We need a cross member that holds up the front of the battery tray in a model glider's pod. Take the midpoint between the pod's two side holes as datum, y across and z up.

- Pod: 1 mm ABS walls with flat inner faces at y ±36. Each has a 2.4 mm hole at z 0, its outside recessed for a small screw head.
- Tray: 3 mm plywood, 48 mm wide, underside at z 5.5. It has two slots, 3.3 mm fore and aft by 6.3 mm across, at y ±8. Its top must stay flat for a pad. It is glued down on this member, and its rear is held elsewhere.
- Room: down to z −14.

The battery's centre lies ahead of this member, so a 4 g pull-out puts 10 N on it, downward. It goes in through the canopy opening and is fixed from outside. 12,000 a year.

The load is small: 10 N in the middle of a 72 mm span gives 180 N mm. A web 3 mm thick and 8.5 mm high has a section modulus of 36 mm³, so it sees 5 MPa. ABS bears that easily, and injection moulding forms web, bosses and pegs in one shot.

Each end is a 5.5 mm boss that reaches the pod's wall at y 36, with a pilot 9 mm deep for one 2.2 mm tapping screw. The two screws share an axis, so the part could turn about them. Two pegs, 6 mm wide and 3 mm thick, stand in the tray's slots and stop that. They are 2.7 mm high and stay below the tray's top. Their sides lean 5°, which helps the tray to find them.

The mould parts on the web's middle plane, and a slide pin forms each pilot.

The model, in build123d:

```python
"""Former. The cross member under the tray, about the axis of its two screws."""

from build123d import *

LEFT, RIGHT = -1, 1
SIDES = (LEFT, RIGHT)
Y = Vector(0, 1, 0)
SCREW_PILOT = 1.7
WALL = 1
FORMER_SCREW_Z = 50.5
FORMER_SEAT = 37
LEAD_IN = 0.5
TRAY_Z, TRAY_THICK = 56, 3
FORMER_THICK, PEG_Y, PEG, BOSS_D, BOSS_LENGTH = 3, 8, 6, 5.5, 9


def rod(start, way, d, length, end_d=None):
    """A cylinder, or a cone that ends at end_d."""
    at = Plane(start, z_dir=way)
    return Solid.make_cone(d / 2, end_d / 2, length, at) if end_d else Solid.make_cylinder(d / 2, length, at)


def boss(face, way, length):
    """A screw's boss, from its chamfered face along way."""
    plain = rod(face, way, BOSS_D, length)
    return plain.chamfer(LEAD_IN, None, plain.edges().filter_by(GeomType.CIRCLE).sort_by_distance(face)[:1])


def cored(start, way, d, length):
    """A moulded hole that is d across at start, and opens along way with half a degree of draft."""
    return rod(start, way, d, length, d + 0.019 * length)


def pilot_holes(half):
    """Pilots for the two side screws of a cross member that ends at y = half."""
    return [cored((0, side * (half - BOSS_LENGTH), 0), Y * side, SCREW_PILOT - 0.1, 40) for side in SIDES]


half, top = FORMER_SEAT - WALL, TRAY_Z - FORMER_SCREW_Z
with BuildPart() as former:
    with BuildSketch(Plane.YZ):
        with Locations((0, top)):
            Rectangle(2 * (half - BOSS_LENGTH), top + 3, align=(Align.CENTER, Align.MAX))
        with Locations(*((side * PEG_Y, top) for side in SIDES)):
            Trapezoid(PEG, TRAY_THICK - 0.3, 85, align=(Align.CENTER, Align.MIN))
    extrude(amount=FORMER_THICK / 2, both=True)
    add([boss((0, side * half, 0), Y * -side, BOSS_LENGTH + 2) for side in SIDES])
    add(pilot_holes(half), mode=Mode.SUBTRACT)

result = former.part
```
